- Two 6001 ball bearings (12 x 28 x 8 mm) carry a belt-driven shaft. This part keeps their outer rings apart.
- Both bearings sit in one bore of 28 mm, with 24 mm between their facing sides.
- An inner spacer turns with the shaft between the inner rings. It is 16 mm outside and 24 mm long, and a screw on the shaft's end clamps it with the rings.
- The outer rings may be touched only outside a diameter of 24 mm.
- The part stands still. It sees light axial force only; the belt's pull goes from the bearings straight into the bore.
- It is slid in by hand together with the bearings.
- Make 600 a year.

Length is the dimension that matters. The screw clamps the inner rings against a 24 mm spacer; if the outer one were longer, it would push the outer rings apart and load the balls, and if it were shorter, the rings would have more end play. So this one is also 24 mm, faced to length like its partner.

The rest is a plain tube. Its bore is 24 mm, which touches only the permitted part of the outer rings and leaves 4 mm all round the turning spacer. The outside is 27.8 mm, so it slides into the 28 mm bore with 0.1 mm a side and can't hold a bearing off its seat. That leaves a wall of 1.9 mm, ample for the light axial force.

6061 bar turns quickly, and nothing rubs on the part, so it stays uncoated. A 0.4 mm chamfer at one end helps it into the bore.

CAD program (CadQuery, mm):

```python
"""Outer spacer."""

import cadquery as cq

BEARING = {6001: (12, 17, 17.5, 28, 8)}  # bore, inner ring, outer ring's bore, outside, width
BEARING_D, BEARING_W = BEARING[6001][3:]
BEARING_Z = (-46, -14)
BEARING_LIP_D = 24


def span(ends):
    return ends[1] - ends[0]


OUTER_SPACER = (BEARING_LIP_D, BEARING_D - 0.2)
SPACER_L = span(BEARING_Z) - BEARING_W


def make_spacer(hole, d):
    """The two are of one length, so that the shaft's screw doesn't load the balls."""
    return (
        cq.Workplane("XY")
        .circle(d / 2)
        .extrude(SPACER_L)
        .faces(">Z")
        .chamfer(0.4)
        .faces(">Z")
        .workplane()
        .hole(hole)
    )


result = make_spacer(*OUTER_SPACER)
```
